- Extends the lever of a bumper microswitch, so that a small robot feels walls before its wheel hits them. One on the left, one on the right.
- Datum: the lever's pivot; "out" is sideways, "ahead" is the way of travel.
- Lever: 28 mm long, 4 mm tall, front face 2 mm ahead of the pivot line. It points outward and 12 degrees ahead at rest, and swings back 8 degrees to its stop.
- It trips after 4.4 degrees, at 0.5 N on its end.
- The wheel's outer face is 41.4 mm out. The robot's nose, which may take hard knocks, is 2.2 mm ahead.
- The robot can push with about 3 N; the switch shouldn't have to carry that.
- Indoors, with frequent crashes.
- 200 a year.

Two things matter: reach past the wheel, and enough give to spare the switch. A PET strip gives the reach, but it spares the switch only with the robot's nose 5 mm further forward, which is asked of the deck's designer, as worked out below. It is laser cut 4 mm wide from 0.75 mm sheet and bent once, warm over a form. Its two edges are alike, so the same piece serves left and right.

The first 23 mm lie on the lever as a glue face. A 17 degree bend of 30 mm radius then turns the last 23 mm further ahead. The tip ends about 53 mm out, 12 mm beyond the wheel, and 22 mm ahead.

At the tip, 57 mm along the lever, the switch trips at 0.5 x 28 / 57 = 0.25 N. With the lever on its stop, the tip is still 12.5 mm ahead of the nose. But the lever's end, with the strip on it, is then 28 x sin 4° + 2.75 x cos 4° = 4.7 mm ahead of the pivot, which is 2.5 mm ahead of the nose. With the nose there, a flat wall lands on the levers, and the switches carry the robot's 3 N. No other strip cures that, as the bare lever's end is already 28 x sin 4° + 2 x cos 4° = 3.9 mm ahead of the pivot. The deck's designer is therefore asked to bring the nose, which is the deck's front edge, 5 mm further forward, to 7.2 mm ahead of the pivot, before any strips are made. That puts it 2.5 mm ahead of the levers' ends, and the strip is drawn to suit. The 29 mm of free strip then bends 7.5 mm at its tip, which takes about 0.36 N and about 28 MPa, which PET survives. After that the nose takes the push.

The model, in CadQuery:

```python
"""Whisker. The origin is the inner end of the glue face, 3 mm along the lever from its pivot; x runs out along the lever, z ahead."""

import math
import cadquery as cq

LEVER_W = 4
WHISKER_T = 0.75
WHISKER_PATH = [23, (17, 30), 23]


def sin(angle):
    return math.sin(math.radians(angle))


def cos(angle):
    return math.cos(math.radians(angle))


width = LEVER_W
thick = WHISKER_T
inner, (angle, r), outer = WHISKER_PATH


def bend(radius, at):
    return (inner + radius * sin(at), r + thick - radius * cos(at))


result = (
    cq.Workplane("XZ")
    .lineTo(inner, 0)
    .threePointArc(bend(r + thick, angle / 2), bend(r + thick, angle))
    .polarLine(outer, angle)
    .polarLine(thick, angle + 90)
    .lineTo(*bend(r, angle))
    .threePointArc(bend(r, angle / 2), bend(r, 0))
    .lineTo(0, thick)
    .close()
    .extrude(width / 2, both=True)
)
```
